A shaft carries the toothed wheel that pulls carrier tape through our taping unit, and a belt pulley drives it from behind. Positions run back from the front face of the front post.

- Two ball bearings, 8 mm bore, inner ring 10.6 mm outside: at 7 to 12 mm and 111 to 116 mm. They must also hold the shaft endways.
- Toothed wheel and hub, 10 mm bore: 77.75 to 94.75 mm, with an M4 set screw at 89.2 mm. The bore centres the wheel, so it must run true.
- Pulley, 8 mm bore: 122.2 to 142.4 mm, with an M4 set screw at 138.6 mm, on the same side. The belt's middle is at 128.5 mm.
- A guard closes the space at 145 mm.

Peak torque is 2.3 N m, at which the belt pulls with 120 N, plus its tension. Indoor use, 60 a year.

The wheel needs a true 10 mm seat and the bearings need 8 mm, so I start from 10 mm bright bar and turn only the ends. The bar's own surface carries the wheel, and the long middle needs no turning.

The 10 mm part runs from 12 to 111. Its two shoulders butt against the inner rings, below their 10.6 outside, and hold the shaft endways without clips. The rear journal runs on to 143, through the pulley and 2 short of the guard.

At 2.3 N m the 8 mm journal sees 23 MPa of shear. The belt pulls 15 behind the rear bearing's middle. With 120 N more allowed for tension, 240 N x 15 bends it with 72 MPa. 303 stainless bears both easily, machines well and needs no coating.

Two flats, 0.5 deep, take the set screws: 8 long under the hub and 6 long under the pulley. Both are on one side, so they are milled in one setting, and a screw's burr can't jam a bore.

The part in FreeCAD (millimetres):

```python
"""Sprocket shaft. z runs back from the posts' front."""

import FreeCAD as App
import Part
from FreeCAD import Vector

TAPE_Y = 200
TAPE_W = 8
PIN_Y = TAPE_Y + TAPE_W / 2 - 1.75
SPROCKET_BORE = 10
POSTS_Y = 124
POST_T = 12
BELT_Y = 248
BELT_W = 9
PULLEY_FACE = 10.3
PULLEY_FLANGE_T = 1.2
PULLEY_HUB_L = 7.5
PULLEY_SCREW = (BELT_W + PULLEY_FACE + PULLEY_HUB_L) / 2 + PULLEY_FLANGE_T  # behind the belt's front edge
UPRIGHT_Y = 235


def half_section(steps, edge=0.3):
    """Half of a turned piece along z: steps as (diameter, from, to), rising, with the edges of both ends broken."""
    points = [(d / 2, z) for d, *span in steps for z in span]
    (r0, z0), (r1, z1) = points[0], points[-1]
    start = [(0, z0), (r0 - edge, z0), (r0, z0 + edge)]
    end = [(r1, z1 - edge), (r1 - edge, z1), (0, z1)]
    corners = [Vector(r, 0, z) for r, z in start + points[1:-1] + end]
    return Part.Face(Part.makePolygon(corners + corners[:1]))


def block(xs, ys, zs):
    return Part.makeBox(xs[1] - xs[0], ys[1] - ys[0], zs[1] - zs[0], Vector(xs[0], ys[0], zs[0]))


def both(size, middle=0):
    return middle - size / 2, middle + size / 2


rear = UPRIGHT_Y - POSTS_Y
profile = half_section([(8, 1, POST_T), (SPROCKET_BORE, POST_T, rear), (8, rear, rear + 32)], edge=0.5)
shaft = profile.revolve(Vector(0, 0, 0), Vector(0, 0, 1), 360)
shaft = shaft.cut(block(both(10), (4.5, 6), both(8, PIN_Y - POSTS_Y + 11)))  # flats for the set screws
shaft = shaft.cut(block(both(10), (3.5, 6), both(6, BELT_Y - POSTS_Y + PULLEY_SCREW)))

result = shaft
Part.show(result)
```
